Close the driven end of a camera head's tilt barrel with a cover that crew members will knock and grab. It sits on a round cheek of 90 mm, whose outer face is the datum. The cheek has a recess 80.1 mm across and 1 mm deep, and four M3 threads on a 71 mm circle. From the recess's floor eight screw heads stand up 4 mm, within a 38 mm circle.

A loose coloured ring, 80.2 mm in the bore, 90 mm outside and 4 mm thick, lies against the cheek and has to be centred and trapped. The cover's outer face must be 18.5 mm from the datum, to match the head's other end. It turns with the camera, so weight counts. Yearly need: 150.

A moulded cover would be lighter, but 150 a year doesn't pay for a mould, and this one gets grabbed. It is turned from 6061 bar in two chuckings, drilled on the mill and painted, with the pilot masked: that has only 0.05 mm a side in the recess, which a coat of paint would fill.

One 80 mm pilot, 5 mm long, does two jobs. Its first millimetre centres the cap in the cheek's recess, and the other four carry the coloured ring. The 88 mm rim above it traps the ring, which needs no fastening and shows as a band 1 mm proud of the cap.

The set height makes the cap 19.5 mm deep, far more than the screw heads need. So I bore it out to 62 mm and leave a 2 mm end wall, which takes off about 140 g and clears the heads. The thick rim that remains holds four M3 screws. Their heads sink 6 mm, out of reach of sleeves and cables, and a 2 mm bevel softens the outer edge.

CAD program (build123d, mm):

```python
"""Drive cap. z runs outward along the tilt axis from the barrel's middle; the datum, the cheek's outer face, lies at z = 74.5."""

from build123d import *

CLEAR = {3: 3.4, 4: 4.5, 5: 5.5, 6: 6.6}
COUNTERBORE = {3: 6, 4: 8, 5: 9.5, 6: 11}
CHEEK, TRIM_END, CAP_END, CAP_D = (65.5, 74.5), 78.5, 93, 88
CAP_PILOT, CAP_BORE, CAP_PCD, CAP_SUNK = 80, 62, 71, 1
BELOW = (Align.CENTER, Align.CENTER, Align.MAX)


def circle_of(pcd, count, z=0, start=0):
    return [Rot(0, 0, start + 360 * k / count) * Pos(pcd / 2, 0, z) for k in range(count)]


def outline(points, plane=Plane.XY):
    """A closed sketch through (x, y) or (x, y, corner radius)."""
    with BuildSketch(plane) as shape:
        Polygon(*[p[:2] for p in points], align=None)
        for x, y, radius in [p for p in points if len(p) > 2]:
            fillet(shape.vertices().sort_by_distance((x, y, 0))[0], radius)
    return shape.sketch


def half_section(*steps):
    """The section of a turned piece through (diameter, z) or (diameter, z, chamfer)."""
    corners, points = [Vector(s[0] / 2, s[1]) for s in steps], []
    for k, step in enumerate(steps):
        here, beside = corners[k], (corners[k - 1], corners[(k + 1) % len(steps)])
        points += [here + (other - here).normalized() * step[2] for other in beside] if len(step) > 2 else [here]
    return outline([(p.X, p.Y) for p in points], Plane.XZ)


def drilled(diameter, depth):
    Cylinder(diameter / 2, depth, align=BELOW, mode=Mode.SUBTRACT)


def counterbored(size, depth, sunk):
    drilled(COUNTERBORE[size], sunk)
    drilled(CLEAR[size], depth)


foot = CHEEK[1] - CAP_SUNK
with BuildPart() as cap:
    revolve(half_section((0, CAP_END - 2), (CAP_BORE, CAP_END - 2), (CAP_BORE, foot), (CAP_PILOT, foot, 0.3), (CAP_PILOT, TRIM_END), (CAP_D, TRIM_END), (CAP_D, CAP_END, 2), (0, CAP_END)), Axis.Z)
    with Locations(*circle_of(CAP_PCD, 4, CAP_END, 45)):
        counterbored(3, CAP_END - foot, 6)

result = cap.part
```
